- A valve's plug sticks out below its barrel. This piece goes on from below and stops the plug from being pulled up and out.
- Datum: the plug's lower end, z = 0, with z upwards.
- Plug, PTFE: collar 8.8 mm across up to z = 1.5, with a 30° lead at the bottom and a square top. Above it is an 8.3 mm groove up to z = 3.44, then a cone widening to 9.12 mm at z = 4.15.
- Barrel: flat underside at z = 3.75, from 9.8 to 16 mm across.
- Load: a 50 N pull on the plug, passed to the barrel. The plug turns by hand.
- Surroundings: fumes and drips of strong acids and caustic, rinses at 90 °C. No metal.
- Quantity: 5,000 a year.

The piece must spread over the collar once and then hold the other way. PFA stands the chemicals and can be injection moulded with a thin lip.

The lip is a cone that points down and inwards from the ring's top. Its bore is 8.4 mm, so the collar stretches it by 4.8% on the way in; some set will remain. A 9.6 mm funnel leads the collar in, and a recess behind the lip gives it room to spread. A pull on the plug tips the lip inwards, into the groove. 50 N on the 5.4 mm² catch is 9 MPa, close to PTFE's yield, so it needs a pull test.

The lip's tip stands 0.25 mm above the collar and the ring's top 0.15 mm below the barrel. The spread lip needs this play to snap shut.

The ring is 15.8 mm across and 3.6 mm high, to bear broadly on the barrel. Funnel and recess open to opposite sides, so two plain mould plates form the lip without an undercut.

The model, in CadQuery:

```python
"""Retaining ring. Stands on z = 0. Its thin conical lip spreads over the collar, and a pull on the plug closes it into the groove."""

from math import radians, tan
import cadquery as cq


def slope(length, angle):
    return length * tan(radians(angle))


DRAFT = 0.8
COLLAR_H = 1.5
RING_D, RING_H, RING_R = 15.8, 3.6, 0.2
LIP_D, LIP_WALL, LIP_LAND, FUNNEL_D = 8.4, 0.6, 0.3, 9.6
RECESS_D, RECESS_H, RELIEF = 11.6, 2.8, 0.5  # room for the lip to spread
LIP_PLAY = 0.25
LIP_Z = COLLAR_H + LIP_PLAY

# From below: recess, relief behind the lip, the lip's tip, lead-in funnel
ring = (
    cq.Workplane("XZ")
    .polyline([
        (RECESS_D / 2 + slope(RECESS_H, DRAFT), 0),
        (RECESS_D / 2, RECESS_H),
        (RECESS_D / 2 - RELIEF, RECESS_H),
        (LIP_D / 2 + LIP_WALL, LIP_Z),
        (LIP_D / 2, LIP_Z),
        (LIP_D / 2, LIP_Z + LIP_LAND),
        (FUNNEL_D / 2, RING_H),
        (RING_D / 2, RING_H),
        (RING_D / 2 - slope(RING_H, DRAFT), 0),
    ])
    .close()
    .revolve(360, (0, 0, 0), (0, 1, 0))
)
ring = (
    ring.edges("%CIRCLE")
    .filter(lambda e: abs(e.Center().z - RECESS_H) < 0.1)
    .fillet(RING_R)
)
ring = ring.faces("<Z").edges(cq.selectors.RadiusNthSelector(-1)).fillet(RING_R)

result = ring
```
